A rider's boot swings a motorcycle centre stand down through this arm. It starts on the left leg, a 22 mm round tube, and ends under a small tread.

Take the leg's axis at the joint as datum, with distances square to the leg. The tread is 32 mm wide; the arm must lie under all of it, 123 mm behind the datum and from 57 to 89 mm outboard. A strut from further down the leg supports the arm from below at 106 mm behind and 38 mm outboard.

The boot presses with up to 800 N, at worst on the tread's outer edge. Mud, salt and kicks are normal. We need 2,000 a year.

The arm has to pass the strut's point and then turn outboard under the tread, so it is a rod with two bends: 38 mm out, back to 123 mm, and out again by 51 mm. Both bends lie in one plane and share a 21 mm radius, so one tool makes them.

The worst moment comes just past the strut. The tread's outer edge is 54 mm from it: 800 N × 54 mm = 43 Nm. Most of this twists the rod, which still runs rearward there; counting it all as bending errs on the safe side. A 14 mm rod has 269 mm³ and so sees 160 MPa at most. S355 leaves a factor of 2.2 for kicks and stamping.

The root is milled to the leg's 11 mm radius, so that it sits close against the tube for welding. The rod is powder coated with the stand.

The model, in OpenSCAD:

```openscad
// Lever. Out from the leg, rearward, and out again under the tread; the origin lies on the leg's axis.

$fn = 96;

TUBE = 22;
LEVER_D = 14;
LEVER_REACH = 123;
LEVER_R = 21;
LEVER_OUT = 38;
LEVER_STUB = 51;

BEND_STEPS = $fn / 4;

// Stations along the centre line: [x, y, heading]
path = concat(
    [[0, 0, -90]],
    [for (i = [0 : BEND_STEPS])
        let (h = -90 + 90 * i / BEND_STEPS)
        [LEVER_R + LEVER_R * sin(h), -LEVER_OUT + LEVER_R - LEVER_R * cos(h), h]],
    [for (i = [0 : BEND_STEPS])
        let (h = -90 * i / BEND_STEPS)
        [LEVER_REACH - LEVER_R - LEVER_R * sin(h), -LEVER_OUT - LEVER_R + LEVER_R * cos(h), h]],
    [[LEVER_REACH, -LEVER_OUT - LEVER_STUB, -90]]
);

// Round bar of diameter d along stations in the XY plane
module bar(path, d) {
    n = $fn;
    last = len(path) - 1;

    points = [
        for (p = path, j = [0 : n - 1])
            let (a = 360 * j / n, u = d / 2 * cos(a))
            [p[0] - u * sin(p[2]), p[1] + u * cos(p[2]), d / 2 * sin(a)]
    ];
    sides = [
        for (i = [0 : last - 1], j = [0 : n - 1])
            let (k = (j + 1) % n)
            [i * n + j, (i + 1) * n + j, (i + 1) * n + k, i * n + k]
    ];
    ends = [
        [for (j = [0 : n - 1]) j],
        [for (j = [n - 1 : -1 : 0]) last * n + j]
    ];

    polyhedron(points = points, faces = concat(sides, ends), convexity = 4);
}

module lever() {
    difference() {
        bar(path, LEVER_D);
        cylinder(d = TUBE, h = TUBE, center = true);
    }
}

lever();
```
